- Terminal box between a motor's housing and its 220 V power socket, with room for the leads to turn. 20,000 a year.
- Datum: the housing's flat side and the socket's axis. Angles run from the line across the motor, counter-clockwise as seen from the socket.
- Below: a 1 mm gasket, squeezed to 0.8, with a 35 opening, and two holes 3.2 across and 2.5 deep on a 31.5 circle at -25° and 155°, which fix its place.
- Above: socket with a base 42 square and a tail 26 across x 3 long. Its solder cups end 6 below its base, with a 1.5 gasket, squeezed to 1.25, under the base. Its shell is metal, and earthed by a strap to its earth pin.
- Four M3 screws on a 32 square run from socket to housing.
- Inside: four leads of 2.4 mm, and an earth screw whose head stands 5.9 above the housing.
- Room: 25 high.
- Coolant outside, live parts inside, up to about 110 C.

A metal box would need its own earth and more distance to live parts, so this is moulded in flame-retardant PBT with 30% glass, which stays stiff under the screws when hot.

It is 14 mm high. The solder cups then end about 10 mm above the housing, 4 mm over the earth screw's head, and the leads can turn between them. Walls and roof are 2.5 mm. Bosses of 7.5 mm run the full height round the screws, so the clamping force goes straight down and not through the roof.

The roof's 26.3 mm hole centres the socket by its tail. Two 3 mm pegs, 2.8 long, pass the gasket and enter the housing by 2 mm with 0.2 of play. Ribs from the wall stand behind them.

It parts at the foot, with 1° of draft and every hole cored in the line of draw, so the die needs no slides.

The model, in FreeCAD:

```python
"""Socket riser. The terminal box, of insulating plastic: its roof centres the socket's tail, and two pegs stand in the housing.

z = 0 is its foot, 0.8 above the housing's flat side; z points to the socket."""

import math

import FreeCAD as App
import Part
from FreeCAD import Vector

LEAD_IN = 0.5
THREADS = {3: (0.5, 2.5, 3.4), 4: (0.7, 3.3, 4.5), 6: (1, 5, 6.6)}
GASKET_GAP = 0.8  # a 1 mm gasket squeezed by a fifth, with the M3 screws at 0.4 N m
SOCKET_BASE = 42
SOCKET_CORNER = 3.5
SOCKET_SCREWS = 32
SOCKET_TAIL = (26, 3)  # diameter, length
RISER_H = 14
RISER_WALL = 2.5
RISER_DRAFT = 1
RISER_R = 0.6  # inside
RISER_PLAY = 0.3  # round the socket's tail
RISER_BOSS_D = 7.5
PEG = (3, 2, 0.2)  # two locate the riser on the housing: diameter, depth, play
PEG_CIRCLE = 31.5
PEG_ANGLE = -25
UP = Vector(0, 0, 1)


def polar(radius, angle):
    return radius * math.cos(math.radians(angle)), radius * math.sin(math.radians(angle))


def lean(height, angle):
    return height * math.tan(math.radians(angle))


PEGS = [polar(way * PEG_CIRCLE / 2, PEG_ANGLE) for way in (1, -1)]
SOCKET_HOLES = [(a * SOCKET_SCREWS / 2, b * SOCKET_SCREWS / 2) for a, b in ((1, 1), (-1, 1), (-1, -1), (1, -1))]


def rounded_square(side, corner, z):
    half = side / 2
    flat = half - corner
    middle = flat + corner * math.sqrt(0.5)
    edges = []
    for turn in range(4):
        turned = App.Rotation(UP, 90 * turn)
        a, b, c, d = [turned.multVec(Vector(x, y, z)) for x, y in ((half, -flat), (half, flat), (middle, middle), (flat, half))]
        edges += [Part.LineSegment(a, b).toShape(), Part.Arc(b, c, d).toShape()]
    return Part.Wire(edges)


def rib_section(x, y, r, z):
    """A rib with a round nose at (x, y), running out through the wall."""
    out = math.copysign(1, x)
    back = x + out * 2 * RISER_WALL
    a, b = Vector(x, y + r, z), Vector(x, y - r, z)
    c, d = Vector(back, y - r, z), Vector(back, y + r, z)
    return Part.Wire([
        Part.Arc(a, Vector(x - out * r, y, z), b).toShape(),
        Part.LineSegment(b, c).toShape(),
        Part.LineSegment(c, d).toShape(),
        Part.LineSegment(d, a).toShape(),
    ])


def riser_room(high):
    """Inside the riser, less the screws' bosses and the ribs behind its pegs."""
    inside = SOCKET_BASE - 2 * RISER_WALL
    draft = lean(high, RISER_DRAFT)
    foot, top = inside / 2, inside / 2 - draft
    # a wedge narrows along y, so it is turned upright
    room = Part.makeWedge(-foot, 0, -foot, -top, -top, foot, high, foot, top, top).rotated(Vector(), Vector(1, 0, 0), 90)
    for x, y in SOCKET_HOLES:
        boss = Part.makeCone(RISER_BOSS_D / 2, RISER_BOSS_D / 2 + draft, high)
        # the cone's seam faces the corner, outside the room
        boss = boss.rotated(Vector(), UP, math.degrees(math.atan2(y, x))).translated(Vector(x, y, 0))
        room = room.cut(boss)
    for x, y in PEGS:
        rib = Part.makeLoft([rib_section(x, y, PEG[0] / 2, 0), rib_section(x, y, PEG[0] / 2 + draft, high)], True, True)
        room = room.cut(rib)
    upright = [e for e in room.Edges if 1 < e.CenterOfMass.z < high - 1]
    room = room.makeFillet(2 * RISER_R, [e for e in upright if max(abs(e.CenterOfMass.x), abs(e.CenterOfMass.y)) > inside / 2 - 0.5])
    return room.makeFillet(RISER_R, [e for e in room.Edges if e.CenterOfMass.z > high - 0.001])


def riser_peg(r, long):
    shank = Part.makeCone(r - 0.03, r, long - LEAD_IN, Vector(0, 0, LEAD_IN - long))
    tip = Part.makeCone(r - LEAD_IN, r - 0.03, LEAD_IN, Vector(0, 0, -long))
    return shank.fuse(tip)


room, peg, long = RISER_H - RISER_WALL, PEG[0] / 2, GASKET_GAP + PEG[1]
draft = lean(RISER_H, RISER_DRAFT)
riser = Part.makeLoft([
    rounded_square(SOCKET_BASE, SOCKET_CORNER, 0),
    rounded_square(SOCKET_BASE - 2 * draft, SOCKET_CORNER - draft, RISER_H),
], True, True)
riser = riser.cut(riser_room(room))
for x, y in PEGS:
    riser = riser.fuse(riser_peg(peg, long).translated(Vector(x, y, 0)))
bore = (SOCKET_TAIL[0] + RISER_PLAY) / 2
riser = riser.cut(Part.makeCone(bore + 0.05, bore, RISER_WALL - LEAD_IN, Vector(0, 0, room)))
riser = riser.cut(Part.makeCone(bore, bore + LEAD_IN, LEAD_IN, Vector(0, 0, RISER_H - LEAD_IN)))
for x, y in SOCKET_HOLES:
    riser = riser.cut(Part.makeCone(THREADS[3][2] / 2 + draft, THREADS[3][2] / 2, RISER_H, Vector(x, y, 0)))

result = riser.removeSplitter()
Part.show(result)
```
